This gear turns a load table that stands on a column. Heights are from the column's seating face on the gear, upward positive.

- Pinion: module 2, 24 teeth, 20 degree pressure angle, 234 mm from the axis; teeth from -23.5 to +0.5 mm.
- Bearing: 300 x 340 x 20 mm, from -18 to +2 mm. Its outer ring turns with the gear; the top 2 mm centre the column.
- Column: twelve M8 screws on a 372 mm circle, the first at 15 degrees, and one 6 mm dowel at 0 degrees.
- A fixed platform lies at -31 mm.
- Peak torque 780 N m. The table's load may tilt the column with 950 N m.
- Dry hall, open to dust.
- Production: 200 a year.

The pinion's distance gives 234 − 24 = 210 teeth. Peak torque puts 780 / 0.21 = 3.7 kN on a tooth. With a 23 mm face and a form factor of 0.47 that is about 170 MPa, which calls for quenched and tempered 42CrMo4 rather than mild steel.

The bearing sits inside the gear, so both share the same height. Its seat has 0.04 mm of interference and is 18 mm deep, which leaves the ring 2 mm proud for the column. Below it, a 5 mm lip narrows the bore to 328 mm. When the load tilts, that lip pulls on the underside of the bearing's outer ring.

About 37 mm of metal remains between seat and tooth roots, enough for the M8 threads to go right through. The blank is a rolled ring, which avoids cutting the middle out of a plate. It is turned, hobbed and then drilled.

The model, in FreeCAD:

```python
"""Ring gear.

Its underside is z = 0, so the column's seating face is z = 23.
RING_Z, RING_TOP, SLEW_Z and SLEW_TOP count from the machine's own zero, 240 mm below that face.
"""

import math
import FreeCAD as App
import Part
from FreeCAD import Vector

LEAD_IN = 0.5
PRESS = 0.04  # interference of a pressed seat
DOWEL_TIGHT = 5.98
MODULE, BACKLASH = 2, 0.1
RING_TEETH = 210
RING_Z = 217
RING_TOP = 240
SLEW_OD = 340
SLEW_B = 20
SLEW_TOP = RING_TOP + 2  # the outer ring stands proud of the gear, and centres the column
SLEW_Z, SLEW_SEAT = SLEW_TOP - SLEW_B, SLEW_OD - PRESS
SLEW_OUTER_LIP = 328
COLUMN_PCD = 372
COLUMN_SCREWS = 12


def ring_of(diameter, count, start=0.0):
    """The places of a bolt circle."""
    turns = [math.radians(start + 360 * k / count) for k in range(count)]
    return [(diameter / 2 * math.cos(t), diameter / 2 * math.sin(t)) for t in turns]


COLUMN_BOLTS = ring_of(COLUMN_PCD, COLUMN_SCREWS, 15)
COLUMN_DOWELS = ring_of(COLUMN_PCD, 1)


def holes(places, diameter):
    """Upright holes right through the piece that is being built."""
    return [Part.makeCylinder(diameter / 2, 1000, Vector(x, y, -500)) for x, y in places]


def half_section(points):
    """The half section of a turned piece, from (diameter, z) corners."""
    corners = [Vector(d / 2, 0, z) for d, z in points]
    return Part.Face(Part.makePolygon(corners + corners[:1]))


def gear_outline(teeth):
    """Involute teeth of 20 degrees; one tooth is centred on +x."""
    pressure, pitch = math.radians(20), MODULE * teeth / 2
    base, root, tip = pitch * math.cos(pressure), pitch - 1.25 * MODULE, pitch + MODULE

    def spot(radius, tooth, side):
        roll = math.acos(min(base / radius, 1))
        half = (math.pi * MODULE / 2 - BACKLASH) / (2 * pitch) + math.tan(pressure) - pressure - math.tan(roll) + roll
        turn = 2 * math.pi * tooth / teeth + side * half
        return Vector(radius * math.cos(turn), radius * math.sin(turn), 0)

    edges, start = [], max(base, root)
    middle = (start + tip) / 2
    for k in range(teeth):
        if start > root:
            edges.append(Part.LineSegment(spot(root, k, -1), spot(start, k, -1)).toShape())
        edges.append(Part.Arc(*[spot(r, k, -1) for r in (start, middle, tip)]).toShape())
        edges.append(Part.LineSegment(spot(tip, k, -1), spot(tip, k, 1)).toShape())
        edges.append(Part.Arc(*[spot(r, k, 1) for r in (tip, middle, start)]).toShape())
        if start > root:
            edges.append(Part.LineSegment(spot(start, k, 1), spot(root, k, 1)).toShape())
        edges.append(Part.LineSegment(spot(root, k, 1), spot(root, (k + 1) % teeth, -1)).toShape())
    return Part.Face(Part.Wire(edges))


RING_H = RING_TOP - RING_Z
RING_INSIDE = [(SLEW_SEAT + 1, RING_H), (SLEW_SEAT, RING_H - LEAD_IN), (SLEW_SEAT, SLEW_Z - RING_Z), (SLEW_OUTER_LIP, SLEW_Z - RING_Z), (SLEW_OUTER_LIP, 0)]

ring = gear_outline(RING_TEETH).extrude(Vector(0, 0, RING_H))
inside = half_section([(0, RING_H), *RING_INSIDE, (0, 0)])
ring = ring.cut(inside.revolve(Vector(0, 0, 0), Vector(0, 0, 1), 360))
ring = ring.cut(holes(COLUMN_BOLTS, 8) + holes(COLUMN_DOWELS, DOWEL_TIGHT))

result = ring
Part.show(result)
```
